- A pivot in the foot of a walking toy. Each foot has two of them, for two leg bars, one behind the other.
- Datum: the foot's middle plane.
- Foot: two upright ABS cheeks, from about 6.05 to 7.55 mm on each side of the middle. The holes are made to suit the pin.
- Leg bars: glass-filled nylon hubs 11.7 mm long between the cheeks, 7.4 and 6.4 mm across at one end and 0.25 mm less at the other. They swing 6.6 degrees each way, 75 times a minute.
- The pin goes in from one side, stays fast in the foot and may not work out. Nothing else retains it.
- Room at each side up to 12 mm from the middle.
- Worst load: a child pulls the foot sideways, along the pin, with 70 N at the sole, 25 mm below the pin.
- 400,000 a year.

A headed pin suits these numbers: it is formed from C10C wire in a few blows and needs no clip. It is 3 mm thick. In a 3.1 mm bore, which lets the hub swing, that leaves 1.5 mm of nylon at the thin end of the smaller hub, and the sideways pull, which tips the foot, puts 70 x 25/13.6 = 129 N on each cheek. If one pin takes it all, that presses on the ABS with 129/(3 x 1.5) = 29 MPa.

The shank is 15.5 mm long. With the head against one cheek it passes through both and stands about 0.35 mm out of the far one, so the whole hole carries.

The head, 5.2 mm across and 1.2 mm high, stops the pin on the way in. It ends 8.8 mm from the middle, inside the room given. Just under it the shank is knurled to bite in the near cheek, which keeps the pin from turning or backing out. A plain shank wouldn't do: in the foot's 2.97 mm holes only 0.03 mm of press would hold it. The knurl's 20 ridges, rolled on after heading, are 3.2 mm across and so press by 0.23 mm. They take the first 1.3 mm under the head and end 6.3 mm from the middle, still inside the cheek. The rest stays smooth, because the hub swings on it. A short taper at the tip finds the far hole. Nickel plating keeps off rust.

CAD program (FreeCAD, mm):

```python
"""Ankle pin, along Z. Z = 0 is under the head, 7.6 mm from the foot's middle plane, and the shank points to -Z. The knurl under the head bites in the near cheek."""

import math
import FreeCAD as App
import Part
from FreeCAD import Vector

PIN = 3
PIN_LENGTH = 15.5
PIN_HEAD = (5.2, 1.2)
KNURL = (3.2, 1.3, 20)  # across its ridges, length under the head, number of ridges


def upright(corners):
    """Corners (z, radius) revolved about Z."""
    points = [Vector(r, 0, z) for z, r in corners]
    face = Part.Face(Part.makePolygon(points + points[:1]))
    return face.revolve(Vector(0, 0, 0), Vector(0, 0, 1), 360)


def ankle_pin_profile():
    radius, high = PIN_HEAD[0] / 2, PIN_HEAD[1]
    return [(-PIN_LENGTH, 0), (-PIN_LENGTH, PIN / 2 - 0.2), (0.4 - PIN_LENGTH, PIN / 2), (0, PIN / 2), (0, radius), (high - 0.3, radius), (high, radius - 0.3), (high, 0)]


def knurl():
    """Straight ridges on the shank, which run on into the head."""
    across, long, ridges = KNURL
    turns = [(across / 2 - 0.2 * (k % 2), k * math.pi / ridges) for k in range(2 * ridges)]
    points = [Vector(r * math.cos(a), r * math.sin(a), -long) for r, a in turns]
    star = Part.Face(Part.makePolygon(points + points[:1]))
    return star.extrude(Vector(0, 0, long + 0.5))


pin = upright(ankle_pin_profile()).fuse(knurl()).removeSplitter()

result = pin
Part.show(result)
```
